A small quadcopter lands on four of these, one under each motor. Sizes are from the motor's axis and from the underside of the 3 mm frame.

- The floor is 24 mm below.
- On the axis the frame has a 4.5 mm through hole. The motor's shaft ends inside it, 1.4 mm up.
- Two screw heads, 3.8 mm across and 2 mm high, stand below the frame on opposite sides, 4.5 mm from the axis. They hold the motor and stay in place.
- At right angles to them, also 4.5 mm out, two 2.2 mm holes lead to free M2 threads in the motor.
- A hard landing presses up with about 42 N; crashes add knocks from the side.
- The foot must not turn on the frame, and it has to come off without loosening the motor.
- 12,000 a year, without mould slides.

Side knocks call for toughness more than stiffness, so I choose unfilled PA6, moulded.

A 13.6 mm flange, 1.2 mm thick, lies on the frame. Two 2.4 mm holes take the foot's own screws, which leaves the motor's alone. Two notches, 4.1 mm wide and open outward, fit round the motor screws' heads and stop the foot turning. A pilot 0.4 mm high centres it in the frame's hole and stays 1 mm below the shaft.

The leg is 4.8 mm across at the top, which just passes between the heads, with 0.2 mm to each. Four fins stiffen it. They reach 6.4 mm from the axis at the flange and 3.5 mm at the floor, since a side knock at the floor bends the leg most at the top.

A bore from below, 22 mm deep, keeps the wall round it at 1.2 mm or less, so the leg has no thick core to sink along that length. Above the bore 2.4 mm stays solid, pilot included. It may sink a little, at the pilot's end or in the bore, where nothing touches the foot.

CAD program (CadQuery, mm):

```python
"""Foot. z = 0 is the frame's underside; the pilot enters the motor seat's relief, clear of the shaft's end, and the heads of the motor's own two screws clock it."""

from math import cos, hypot, radians, sin
import cadquery as cq

QUARTERS = (0, 90, 180, 270)
ROOT_R = 0.4
M2_MOULDED = 2.4
FRAME_Z = 24
SEAT_D, SEAT_RELIEF, MOTOR_PCD = 13.6, 4.5, 9  # 11xx motor seat: 4 x M2 on 9 mm
FOOT_FLANGE_T, FOOT_D, FOOT_BORE, FOOT_BORE_L, FIN_T, FIN_TOP_R, FIN_FOOT_R, PILOT_H = 1.2, 4.8, 2.4, FRAME_Z - 2, 1.3, 6.4, 3.5, 0.4
FOOT_NOTCH = 4.1  # round the head of an ISO 4762 M2


def polar(radius, angle):
    return radius * cos(radians(angle)), radius * sin(radians(angle))


SEAT_HOLES = [polar(MOTOR_PCD / 2, 45 + turn) for turn in QUARTERS]
MOTOR_SCREWS, FOOT_SCREWS = SEAT_HOLES[0::2], SEAT_HOLES[1::2]


def cone(bottom_r, top_r, height, z):
    return cq.Workplane(obj=cq.Solid.makeCone(bottom_r, top_r, height, cq.Vector(0, 0, z)))


foot = (
    cone(SEAT_D / 2 - 0.05, SEAT_D / 2, FOOT_FLANGE_T, -FOOT_FLANGE_T)
    .union(cone(SEAT_RELIEF / 2 - 0.15, SEAT_RELIEF / 2 - 0.25, PILOT_H, 0))
    .union(cone(FOOT_D / 2 - 0.2, FOOT_D / 2, FRAME_Z, -FRAME_Z))
)
for turn in (0, 90):
    fin = (
        cq.Workplane("XY", origin=(0, 0, -FOOT_FLANGE_T))
        .slot2D(2 * FIN_TOP_R, FIN_T, turn)
        .workplane(offset=FOOT_FLANGE_T - FRAME_Z)
        .slot2D(2 * FIN_FOOT_R, FIN_T - 0.4, turn)
        .loft()
    )
    foot = foot.union(fin)
foot = (
    foot.edges()
    .filter(lambda e: hypot(e.Center().x, e.Center().y) < FOOT_D / 2 + 0.1 and e.BoundingBox().zlen > FRAME_Z / 2)
    .fillet(ROOT_R)
)

screw_holes = cq.Workplane("XY").pushPoints(FOOT_SCREWS).circle(M2_MOULDED / 2).extrude(-FOOT_FLANGE_T)
notches = (
    cq.Workplane("XY")
    .pushPoints([(2 * x, 2 * y) for x, y in MOTOR_SCREWS])
    .slot2D(MOTOR_PCD + FOOT_NOTCH, FOOT_NOTCH, 45)
    .extrude(-FOOT_FLANGE_T)
)
bore = cone(FOOT_BORE / 2 + 0.2, FOOT_BORE / 2, FOOT_BORE_L, -FRAME_Z)

result = foot.cut(screw_holes).cut(notches).cut(bore)
```
